A servo motor's rotor and its load share this shaft, 6,000 a year, which takes 900 N across the middle of its output end, 300 N inward and 34 N m at 3,000 rpm. From the motor's mounting face at z = 0, rearward positive, it meets a coupling of 24 mm bore from -50 to 0 with an 8 x 7 x 32 key and an M8 end screw; a bearing of 25 mm bore from 9 to 26, fixed both ways; balance rings of 32 mm bore from 37 to 42 and 27 mm bore from 194.4 to 199.4; six magnet hubs of 30 mm bore between the rings, lined up by two 6 x 6 x 70 keys and bonded; a bearing of 20 mm bore from 207 to 221; and an encoder with a 1:10 taper, 10 mm at z = 229, drawn on by an M4 screw.

Every seat must run true to the others, so the shaft is turned from C45 bar and all seats are ground between centres. A grinding wheel can't cut a sharp inner corner, and a crack could start in one. The two bearing seats, the two ring seats, the hub seat and the encoder's taper therefore each meet their shoulder in a 0.3 mm radius, as does the 14 mm stub behind the rear bearing. The bores of the bearings, rings and hubs have chamfers of at least 0.5 mm, which clear it, and the encoder stops 0.8 mm short of its shoulder.

The diameters fall toward the rear from the 35 mm collar. Each hub and ring therefore slides freely until it reaches its own seat. The hub seat is 29.97 mm, for bonding cold. The ring seats are 0.06 mm oversize, for a press fit.

The collar stops the front bearing at z = 26, and a 1.3 mm groove in front of it takes a circlip. That groove, 23.9 mm across, is the weak section: bending gives 900 x 34 / 1,340 = 23 MPa, and the torque 34,000 / 2,680 = 13 MPa of shear. With a notch factor of three on both, that is √(69² + 3 x 38²), or about 95 MPa, which C45 bears.

The output keyway is 4 mm deep, open at the tip, and runs out in a 16 mm radius left by a disc cutter. The hub keyways lie 90 degrees from it. Both end threads have 60 degree centres for grinding.

CAD program (CadQuery, mm):

```python
"""Shaft."""

import math
import cadquery as cq

LEAD_IN = 0.5
CORNER_R = 0.3  # for the grinding wheel and against cracks; the mating bores' chamfers of 0.5 clear it
STACK_AT = 42
END_D, END_L = 24, 50
END_THREAD, END_THREAD_L, END_HOLE_L = 8, 19, 23
KEY_W = 8
KEY_L = 32
KEYWAY_DEPTH = 4
KEYWAY_W = KEY_W - 0.03  # P9
KEYWAY_CUTTER = 32
COLLAR_D, SEAT_D, STUB_D = 35, 30, 14
SEAT_PLAY, RING_PRESS, JOURNAL_PRESS = 0.03, 0.06, 0.005  # the hubs slide on cold and are bonded; heat takes 0.03 off the rings' fit
TAPER_AT, TAPER_D, TAPER_L, TAPER = 229, 10, 12, 0.1  # 1:10 seat of the encoder
TAIL_THREAD_L, TAIL_HOLE_L = 10, 13
FRONT_BEARING, FRONT_BEARING_AT = (25, 62, 17, 36.6), 9  # 6305
REAR_BEARING, REAR_BEARING_AT = (20, 47, 14, 28.6), 207  # 6204
COLLAR_AT = FRONT_BEARING_AT + FRONT_BEARING[2]
SHAFT_CLIP_GROOVE = 23.9
SHAFT_CLIP_SLOT = 1.3
ROWS = 6
ROW_L = 25.4
ROTOR_END_AT = STACK_AT + ROWS * ROW_L
RING_T = 5
FRONT_RING_BORE, REAR_RING_BORE = 32, 27  # each ring is tight only on a short step of its own
HUB_KEY_W = 6
HUB_KEY_L = 70
HUB_KEY_SUNK = 3.5
HUB_KEY_SEAT_W = HUB_KEY_W - 0.03
HUB_KEY_SEAT_L = HUB_KEY_L + 0.3
HUB_KEYS_AT = [STACK_AT + k * ROWS * ROW_L / 4 for k in (1, 3)]
TAP_DRILL = {3: 2.5, 4: 3.3, 5: 4.2, 8: 6.8}


def lean(height, degrees):
    return height * math.tan(math.radians(degrees))


def turned(corners):
    """A round piece, through corners (radius, z) of half its section."""
    return cq.Workplane("XZ").polyline(corners).close().revolve(360, (0, 0), (0, 1))


def tapped_hole(size, thread, depth):
    """The room of a countersunk tapped hole that runs from z = 0 downward."""
    core = TAP_DRILL[size] / 2
    return turned([(0, 0), (size / 2 + LEAD_IN, 0), (size / 2, -lean(LEAD_IN, 60)), (size / 2, -thread),
                   (core, -thread), (core, -depth), (0, -depth - lean(core, 20))])


def shaft_steps():
    """Diameter, start and end of each cylinder of the shaft."""
    journal_end = REAR_BEARING_AT + REAR_BEARING[2] + 1
    seat_from, seat_to = STACK_AT, ROTOR_END_AT - 1  # the rear ring closes up on the hubs
    return [(END_D + JOURNAL_PRESS, -END_L, 0), (FRONT_BEARING[0] + JOURNAL_PRESS, 0, COLLAR_AT), (COLLAR_D, COLLAR_AT, STACK_AT - RING_T),
            (FRONT_RING_BORE + RING_PRESS, STACK_AT - RING_T, seat_from), (SEAT_D - SEAT_PLAY, seat_from, seat_to),
            (REAR_RING_BORE + RING_PRESS, seat_to, REAR_BEARING_AT),
            (REAR_BEARING[0] + JOURNAL_PRESS, REAR_BEARING_AT, journal_end), (STUB_D, journal_end, TAPER_AT)]


def shaft_line():
    """The shaft's outline as (radius, z), with a lead-in on each step but the collar."""
    line = []
    for d, start, end in shaft_steps():
        r = d / 2
        line += [(r - LEAD_IN, start), (r, start + LEAD_IN)] if start < COLLAR_AT else [(r, start)]
        line += [(r, end - LEAD_IN), (r - LEAD_IN, end)] if start > COLLAR_AT else [(r, end)]
    line = [p for k, p in enumerate(line) if math.dist(p, line[k - 1]) > 0.01]
    return line + [(TAPER_D / 2, TAPER_AT), ((TAPER_D - TAPER * TAPER_L) / 2, TAPER_AT + TAPER_L)]


def shoulder_feet():
    """The foot of each shoulder as (radius, z)."""
    feet = [(d / 2, start) for d, start, end in shaft_steps() if start > COLLAR_AT]
    feet += [(d / 2, end) for d, start, end in shaft_steps() if end == COLLAR_AT]
    return feet + [(TAPER_D / 2, TAPER_AT)]


feet = shoulder_feet()
shaft = (
    turned([(0, -END_L), *shaft_line(), (0, TAPER_AT + TAPER_L)])
    .edges("%CIRCLE")
    .filter(lambda e: any(math.dist((e.radius(), e.Center().z), foot) < 0.01 for foot in feet))
    .fillet(CORNER_R)
)

groove = (
    cq.Workplane("XY", origin=(0, 0, FRONT_BEARING_AT - SHAFT_CLIP_SLOT))
    .circle(COLLAR_D / 2)
    .circle(SHAFT_CLIP_GROOVE / 2)
    .extrude(SHAFT_CLIP_SLOT)
)
keyway = (
    cq.Workplane("XZ")
    .center(END_D / 2 - KEYWAY_DEPTH + KEYWAY_CUTTER / 2, -END_L)
    .slot2D(2 * KEY_L + KEYWAY_CUTTER, KEYWAY_CUTTER, 90)
    .extrude(KEYWAY_W / 2, both=True)
)
hub_key_seats = (
    cq.Workplane("ZX")
    .workplane(offset=SEAT_D / 2 - HUB_KEY_SUNK)
    .pushPoints([(at, 0) for at in HUB_KEYS_AT])
    .slot2D(HUB_KEY_SEAT_L, HUB_KEY_SEAT_W)
    .extrude(HUB_KEY_W)
)
end_hole = (
    tapped_hole(END_THREAD, END_THREAD_L, END_HOLE_L)
    .rotate((0, 0, 0), (1, 0, 0), 180)
    .translate((0, 0, -END_L))
)
tail_hole = tapped_hole(4, TAIL_THREAD_L, TAIL_HOLE_L).translate((0, 0, TAPER_AT + TAPER_L))

result = shaft.cut(groove).cut(keyway).cut(hub_key_seats).cut(end_hole).cut(tail_hole)
```
